The drawer holds a robot's battery, 186 × 240 × 112 and 8.5 kg, and lets one person pull it out by the rear. 400 a year, dry indoor use.

It slides on a steel floor, z 0, between guides 191.8 apart and 5 high. The battery's middle is at x 0, y 168 (y rearward), on soft pads 5 thick. A strap 70 wide goes over it, up to z 123.4, and is fixed at y 34 and 302. The strap carries an upright handle behind the battery, its middle at z 67. An electronics tray lies above, its underside at z 127, as far back as y 270.

At the front a keeper on the floor, y 19 to 22, leaves a gap 56 wide and 2.2 high to hold the drawer down. At the rear the floor ends at y 290 and turns down; its upright face at y 296 has M4 threads at x ±50, z −18, with 0.7 mm of welding error either way.

The floor has a window, x ±70, y 100 to 264. The drawer must stop before it tips out.

I fold it from one blank of 1.5 mm DC01, zinc plated, so it needs no welding. It is 191 wide outside, which leaves 1 mm beside the battery and 0.4 to each guide. The sides rise 35 mm, enough to keep the battery in place while the strap holds it down.

A tongue as wide as the strap runs out at both ends and takes its M4 studs. In front it narrows to a toe 50 wide that slips under the keeper, so the front needs no screw. At the rear two lips, 24 wide, fold down over the floor's upright face. They stop the drawer and take the two screws from behind, in 5.5 mm holes that allow for the welding error.

A nut at y 150 holds an M3 × 5 screw whose head hangs in the floor's window. Its tip ends at z 5, 1.5 mm under the battery, so it must not be longer. It meets the rear edge after 111 mm. The battery's middle is then at y 279, still 11 mm inside the floor's edge, so the drawer doesn't tip under its own weight. A pull on the handle can tip it: 83 N × 11 mm / 67 mm = 14 N lifts the front. The strap then meets the tray after 3.6 mm, when the screw has risen by only 0.8 of its head's 1.65 mm, so the drawer still can't come out. Lifting the handle frees it.

The model, in build123d:

```python
"""Battery drawer. The solid's z 0 is the top of the floor, here called the pan; CASTER_H, PAN_Z, LIP_Z and the z of DRAWER_SCREWS count from the ground."""

import math
from build123d import *

CASTER_H = 128
PAN_T = 3
THIN_T = 1.5
PAN_Z = CASTER_H + PAN_T
BATTERY_W = 186
BATTERY_L = 240
BATTERY_Y = 168
STRAP_W = 70
STRAP_FOOT = 22
STRAP_SCREWS = [(0, BATTERY_Y + s * (BATTERY_L / 2 + 14)) for s in (1, -1)]
PAN_REAR = 290
LIP_X, LIP_Y, LIP_W, LIP_Z = 50, PAN_REAR + 2 * PAN_T, 24, 105  # the drawer's two lips stop on the pan's rear flange, and are screwed to it from behind
DRAWER_SCREWS = [(s * LIP_X, 113) for s in (1, -1)]  # x, z
DRAWER_X = BATTERY_W / 2 + 1 + THIN_T
TOE_W = 50
TOE_L = 14
CATCH_Y = 150  # this screw stays in: its head stops the drawer 111 out, before it can tip under its own weight, until the handle is lifted
WIDE_M4 = 5.5
CLINCH = {3: 4.2, 4: 5.4}


def outline(*corners):
    """A face through corners (x, y) or (x, y, radius)."""
    spots, runs = [Vector(c[0], c[1]) for c in corners], []
    for k, (corner, p) in enumerate(zip(corners, spots)):
        r = corner[2] if len(corner) > 2 else 0
        a, b = (spots[k - 1] - p).normalized(), (spots[(k + 1) % len(spots)] - p).normalized()
        half = math.radians(a.get_angle(b)) / 2
        runs.append([p + a * (r / math.tan(half)), p + (a + b).normalized() * (r / math.sin(half) - r), p + b * (r / math.tan(half))] if r else [p])
    edges = []
    for run, following in zip(runs, runs[1:] + runs[:1]):
        edges += [Edge.make_three_point_arc(*run)] if len(run) > 1 else []
        edges.append(Edge.make_line(run[-1], following[0]))
    face = Face(Wire(edges))
    return face if face.normal_at().Z > 0 else -face


def folded(t, *corners):
    """The section of a sheet t thick that lies left of the line through corners; a third number is the inside radius, else t."""
    spots = [Vector(c[0], c[1]) for c in corners]
    ways = [(b - a).normalized() for a, b in zip(spots, spots[1:])]
    near, far = [], []
    for corner, p, a, b in zip(corners, spots, ways[:1] + ways, ways + ways[-1:]):
        r, turn = corner[2] if len(corner) > 2 else t, a.cross(b).Z
        q = p + Vector(-a.Y - b.Y, a.X + b.X) * (t / (1 + a.dot(b)))
        bent = abs(turn) > 1e-9
        near.append((p.X, p.Y, bent * (r + t * (turn > 0))))
        far.append((q.X, q.Y, bent * (r + t * (turn < 0))))
    return outline(*near, *far[::-1])


def upright(y):
    """The plane across the robot at y, with x and z as its axes; it looks forward."""
    return Plane.XZ.offset(-y)


x = DRAWER_X
with BuildPart() as drawer:
    with BuildSketch(upright(BATTERY_Y)):
        add(folded(THIN_T, (-x, 35), (-x, 0), (x, 0), (x, 35)))
    extrude(amount=BATTERY_L / 2, both=True)
    with BuildSketch(), Locations((0, BATTERY_Y)):
        RectangleRounded(STRAP_W, BATTERY_L + 2 * STRAP_FOOT, 3)
        with Locations((0, -BATTERY_L / 2 - STRAP_FOOT)):
            RectangleRounded(TOE_W, 2 * TOE_L, 6)
    extrude(amount=THIN_T)
    with BuildSketch(Plane.YZ.offset(LIP_X)):
        add(folded(THIN_T, (BATTERY_Y + BATTERY_L / 2, 0), (LIP_Y, 0), (LIP_Y, LIP_Z - PAN_Z)))
    mirror(extrude(amount=LIP_W / 2, both=True), about=Plane.YZ)
    with BuildSketch(upright(LIP_Y + THIN_T)), Locations(*[(u, z - PAN_Z) for u, z in DRAWER_SCREWS]):
        Circle(WIDE_M4 / 2)
    extrude(amount=THIN_T, mode=Mode.SUBTRACT)
    with Locations((0, CATCH_Y)):
        Hole(CLINCH[3] / 2)
    with Locations(*STRAP_SCREWS):
        Hole(2)  # flush M4 studs

result = drawer.part
```
